- Carries a toy rover's left front wheel and swings freely with the ground.
- Datum: the pivot axis, with z = 0 on the floor of a round recess in the body, outward positive.
- Recess: 6.8 mm radius, 2 deep. In it stands a 5.1 mm post whose snap barbs catch at z = 3.2.
- A notch in the recess's front wall is the stop. Its flanks lie 2.6 mm outside lines through the pivot at 30.4° and 55.4° below forward.
- The wheel's axle is 33 mm from the pivot and must swing from 18° to 43° below forward.
- Wheel: inner face at z = 12.6, hub 4.2 long with a 5.2 mm bore. It clicks on and turns freely.
- Neighbours: a rocking beam outside z = 5.2 and another wheel outside z = 10, up to 13 mm ahead of the pivot.
- About 0.4 N at the wheel.
- 100,000 a year.

The notch and the wheel's swing differ by 12.4°, so the leg can't be straight. It leaves the pivot 12.4° below the line to the axle, and bends back at a knee 20 mm out. The beam is 5.2 mm deep, and its sides meet the notch's flanks as stops.

It must also pass inside the other wheel. It stays below z = 4 as far as the knee, and then climbs outward to a hub cup at z = 12.4.

It is moulded in ABS as an I section, drafted both ways from a parting line that climbs with it. The 0.4 N load hardly bends it.

At the pivot a 13 mm ring has a 5.3 mm bore, sunk on the outside so that the barbs catch within it. The wheel's post starts deep in the cup, 9.5 mm below its catch. A half ball at its root fills the lowest 0.7 mm of the slit, so the halves spring over 8.85 mm. They then strain by only 1.5 x 1.95 x 0.4 / 8.85² = 1.5% as the wheel clicks on.

The half ball is trimmed flush with the post's flats, to 4.2 mm from window to window. Left whole, at 4.8 mm across, it would jut 0.3 mm into each of the two windows in the cup's floor, over the steel that comes up through them to form the barbs, and the leg couldn't leave its mould.

The part in FreeCAD (millimetres):

```python
"""Left leg, with its pivot on the z axis and its wheel toward -x. Here z = 0 is the body's middle plane, 12.4 inside the recess's floor."""

import FreeCAD as App
import Part
from FreeCAD import Vector
from math import cos, radians, sin, tan

WALL = 1.2
DRAFT, LEAST_DRAFT = 0.8, 0.6
SHUT_OFF, BLADE = 3, 1  # edges along which a mould's halves shut lean so far from the pull; the tip of the steel that forms a barb is so thick
PLAY = 0.2  # running fits, on the diameter and along the axis
POST_D, BARB, BARB_WIDTH, BARB_LENGTH, SPLIT = 5.1, 0.45, 1.8, 1.7, 1.2
HUB_LENGTH = 4.2
LEG_LENGTH = 33
LEG_CRANK = 12.4
LEG_KNEE = 20
LEG_DEPTH = 5.2
LEG_Z, LEG_FACE_Z, LEG_CATCH_Z, LEG_HUB_Z = 12.6, 16.4, 15.5, 24.8
LEG_RING_R, LEG_GATE_Z = 6.5, 15.3  # the ring's gate lies outside the body's recess

ORIGIN, UP = Vector(0, 0, 0), Vector(0, 0, 1)


def polar(r, angle):
    return (r * cos(radians(angle)), r * sin(radians(angle)))


LEAN = tan(radians(DRAFT))


def turned(profile, seam=0):
    """A profile of (radius, z) revolved about z, with the seam of its faces at that angle."""
    face = Part.Face(Part.makePolygon([Vector(r, 0, z) for r, z in profile], True))
    return face.revolve(ORIGIN, UP, 360).rotated(ORIGIN, UP, seam)


def boss(d, z0, z1, draft=DRAFT, lead=0, seam=0):
    """A round boss or hole that is d across at z0 and narrows toward z1; lead chamfers that end."""
    r = d / 2 - abs(z1 - z0) * tan(radians(draft))
    end = [(r, z1 - lead * (1 if z1 > z0 else -1)), (r - lead, z1)] if lead else [(r, z1)]
    return turned([(0, z0), (d / 2, z0), *end, (0, z1)], seam)


def seat(d, z0, z1, lead=0.3, ease=45):
    """A bore from its chamfered mouth at z0 to z1, where it is d across; ease is the chamfer's angle to the axis."""
    return turned([(0, z0), (d / 2 + lead, z0), (d / 2, z0 + lead / tan(radians(ease)) * (1 if z1 > z0 else -1)), (d / 2, z1), (0, z1)])


def rect(x0, x1, y0, y1, z):
    return Part.makePolygon([Vector(x0, y0, z), Vector(x1, y0, z), Vector(x1, y1, z), Vector(x0, y1, z)], True)


def block(x0, x1, y0, y1, z0, z1, draft=0):
    """A rectangle at z0 drawn to z1 with draft."""
    lean = abs(z1 - z0) * tan(radians(draft))
    return Part.makeLoft([rect(x0, x1, y0, y1, z0), rect(x0 + lean, x1 - lean, y0 + lean, y1 - lean, z1)], True, True)


def barb_windows(through, catch, flat=POST_D / 2 - 0.33, width=BARB_WIDTH, stem=POST_D):
    """The room under a post's two barbs, outside the flats of their stems. It narrows toward them, and the mould's halves shut on its free sides."""
    window = block(flat, flat + BLADE, -width / 2 - 0.1, width / 2 + 0.1, catch, through, -SHUT_OFF)
    windows = window.fuse(window.rotated(ORIGIN, UP, 180))
    return windows.cut(block(-flat, flat, -stem / 2, stem / 2, catch, through, LEAST_DRAFT))


def split_post(part, root, catch, through, place, barb=BARB, nose=-0.4):
    """Gives the part a slit post with two barbs on x that catch at z = catch and ramp down to nose; barb and nose stand so far out from its side.
    Windows down to z = through let the mould form the barbs."""
    r, end = POST_D / 2, catch + BARB_LENGTH
    # the seams lie on y, where the slit and the barbs' sides remove them
    barbs = turned([(0, catch), (r + barb, catch), (r + barb, catch + 0.3), (r + nose, end), (0, end)], seam=90)
    barbs = barbs.common(block(-POST_D, POST_D, -BARB_WIDTH / 2, BARB_WIDTH / 2, root, end))
    part = part.fuse(boss(POST_D, root - 0.1, end, draft=LEAST_DRAFT, lead=0.4, seam=90).translated(place))
    part = part.cut(barb_windows(through, catch).translated(place))
    part = part.fuse(barbs.translated(place))
    part = part.cut(boss(POST_D - 2.6, end, root, seam=90).translated(place))
    return part.cut(block(-SPLIT / 2, SPLIT / 2, -r - 0.3, r + 0.3, end, root, DRAFT).translated(place))


LEG_HUB = Vector(-LEG_LENGTH, 0, 0)
KNEE = polar(LEG_KNEE, 180 + LEG_CRANK)
LEG_RISE = (KNEE[0], 8.3 - LEG_LENGTH)  # where the beam leaves the body's side, and where it reaches the hub's rim


def leg_parting(x):
    """The beam's widest line, which climbs from its middle to the hub's rim."""
    return leg_ramp(x, (LEG_Z + LEG_FACE_Z) / 2, LEG_HUB_Z)


def leg_ramp(x, low, high):
    return low + (high - low) * min(max((LEG_RISE[0] - x) / (LEG_RISE[0] - LEG_RISE[1]), 0), 1)


def leg_section(x):
    """The beam's I section at x, drafted both ways from the parting."""
    y = KNEE[1] * (x / KNEE[0] if x >= KNEE[0] else (x + LEG_LENGTH) / (KNEE[0] + LEG_LENGTH))
    half, parting = LEG_DEPTH / 2 / cos(radians(LEG_CRANK)), leg_parting(x) - 0.1
    low, high = leg_ramp(x + 1.7, LEG_Z, LEG_Z + LEG_HUB_Z - LEG_FACE_Z), leg_ramp(x, LEG_FACE_Z, LEG_HUB_Z)
    outer, inner = min(parting + 0.7, high - 0.05), low + leg_ramp(x, 1.3, 1.8)
    side = [(half - 1.2, inner), (half - 1.1, low), (half - (parting - low) * LEAN, low), (half, parting), (half - (high - parting) * LEAN, high), (half - 1.1, high), (half - 1.2, outer)]
    return Part.makePolygon([Vector(x, y + u, z) for u, z in side] + [Vector(x, y - u, z) for u, z in side[::-1]], True)


def bowl(rim, bulge, end):
    """The hub's round bowl, from its rim through bulge to the end of its arc, each a (radius, z)."""
    top, low = Vector(rim, 0, LEG_HUB_Z), Vector(end[0], 0, end[1])
    arc = Part.Arc(top, Vector(bulge[0], 0, bulge[1]), low).toShape()
    rest = Part.makePolygon([low, Vector(0, 0, end[1]), Vector(0, 0, LEG_HUB_Z), top])
    return Part.Face(Part.Wire([arc, *rest.Edges])).revolve(ORIGIN, UP, 360).translated(LEG_HUB)


thick = LEG_FACE_Z - LEG_Z
leg = Part.makeLoft([leg_section(x) for x in (-5, LEG_RISE[0], LEG_RISE[0] - 1.7, LEG_RISE[1], LEG_RISE[1] - 1.7, 3 - LEG_LENGTH)], True, True)
middle = LEG_Z + thick / 2
# the ring's seam lies inside one of the beam's flanges
leg = leg.fuse(turned([(0, LEG_Z), (6.4, LEG_Z), (LEG_RING_R, middle), (LEG_RING_R, LEG_GATE_Z), (6.4, LEG_FACE_Z - 0.5), (5.9, LEG_FACE_Z), (4.2, LEG_FACE_Z), (3.8, LEG_CATCH_Z), (0, LEG_CATCH_Z)], seam=173))
leg = leg.cut(turned([(0, LEG_FACE_Z), (4.2, LEG_FACE_Z), (3.8, LEG_CATCH_Z), (0, LEG_CATCH_Z)]))
leg = leg.cut(turned([(3.8, LEG_Z), (5.3, LEG_Z), (5.2, LEG_CATCH_Z - WALL), (3.9, LEG_CATCH_Z - WALL)]))
leg = leg.cut(seat(POST_D + PLAY, LEG_Z, LEG_FACE_Z, lead=0.25, ease=20))

floor = LEG_HUB_Z - 5
leg = leg.fuse(bowl(8.1, (6.8, floor + 1), (4.2, floor - 1.8)))
leg = leg.cut(bowl(6.9, (5.9, floor + 1.9), (3.9, floor)))
leg = leg.cut(turned([(0, floor - 2), (3.8, floor - 2), (3.7, floor - 1.1), (0, floor - 1.1)]).translated(LEG_HUB))
leg = split_post(leg, floor, LEG_HUB_Z + PLAY + HUB_LENGTH + 0.15, floor - 2, LEG_HUB)

# trimmed to the post's flats, clear of the steel that forms the barbs
ball = Part.makeSphere(2.4, Vector(0, 0, floor + 0.7), UP, -90, 0, 360)
ball = ball.common(block(-2.1, 2.1, -3, 3, floor - 2.5, floor + 1.5))
leg = leg.fuse(ball.translated(LEG_HUB))

result = leg.removeSplitter()
Part.show(result)
```
